The deck of a toy pallet carries a 40 mm crate and rests on the forks of a small forklift. x runs forward from the rear end of the pallet's side plates.

- Side plates: 2.5 mm thick, 62 mm long, centred 26.75 mm each side of the middle. The deck lies on them from x = 0 to 24.
- Each has a tab 12 mm long centred at x = 11, rising 2.5 mm.
- From x = 24 to the front end each side plate continues upward as a rail, higher than the deck.
- Fork tines: 2.5 mm thick, 14.75 mm each side of the middle, bearing on the underside. They draw out when the pallet stands on the table.
- The crate stands centred at x = 40.5 and weighs up to 0.8 N loaded. The surface under it must be flat.
- The forklift's carriage is 6 mm behind x = 0.
- The deck goes on from above by hand.
- 20,000 a year.

The load is 0.8 N on a plate held up by two tines and two side plates, so 2.5 mm die-cut card is ample, and it is as thick as the side plates' tabs are high. These end flush and leave the deck flat.

The deck is 64 mm square. It starts 2 mm behind the side plates, well short of the carriage, and ends level with them in front.

The rails have to pass through it. I cut their slots open to the front edge, so the deck drops over the rails from above and is pinched along 38 mm on each side. Two closed slots for the 12 mm tabs fix it lengthwise. They also hold it down when the forks are out: the crate's middle is then 16.5 mm ahead of the ledge's end at x = 24 and the tabs' middle 13 mm behind it, so each tab must hold 0.8 × 16.5 / 13 / 2 = 0.5 N. With a friction of 0.3 on two faces that takes a squeeze of under 1 N, and a tab 0.1 mm thicker than its slot gives far more.

The open slots leave a finger of card outside each rail, 4 mm wide and 38 mm long. It can be bent by a careless hand, but it carries nothing: the crate stands between the rails.

The part in OpenSCAD (millimetres):

```openscad
// Pallet top. Here x = 47 is the rear end of the side plates, and z = 0 the middle of the card's thickness.

$fn = 96;

T = 2.5;  // printed paperboard
GRIP = 0.1;  // a slot is so much smaller than its tab
PALLET_W = 26.75;
PALLET_TOP_HALF = 32;
PALLET_SPAN = [47, 109];
PALLET_RAIL = [71, 104];
PALLET_TOP_TABS = [[58, 12]];

rear = PALLET_SPAN[0];
front = PALLET_SPAN[1];
rail = PALLET_RAIL[0];
eps = 0.01;

// Slots along the x axis, for tabs to be pressed into.
module slots(places, width = T) {
    for (place = places)
        translate([place[0], 0, 0])
            cube([place[1] - GRIP, width - GRIP, T + 2 * eps], center = true);
}

// A cross plate's slots for the tabs of both side plates.
module side_slots(w, places, middle = 0) {
    for (way = [1, -1])
        translate([0, middle + way * w, 0])
            slots(places);
}

difference() {
    linear_extrude(height = T, center = true)
        offset(r = 1) offset(delta = -1)
            translate([rear - 2, -PALLET_TOP_HALF])
                square([front - rear + 2, 2 * PALLET_TOP_HALF]);
    side_slots(PALLET_W, concat([[front, 2 * (front - rail)]], PALLET_TOP_TABS));
}
```
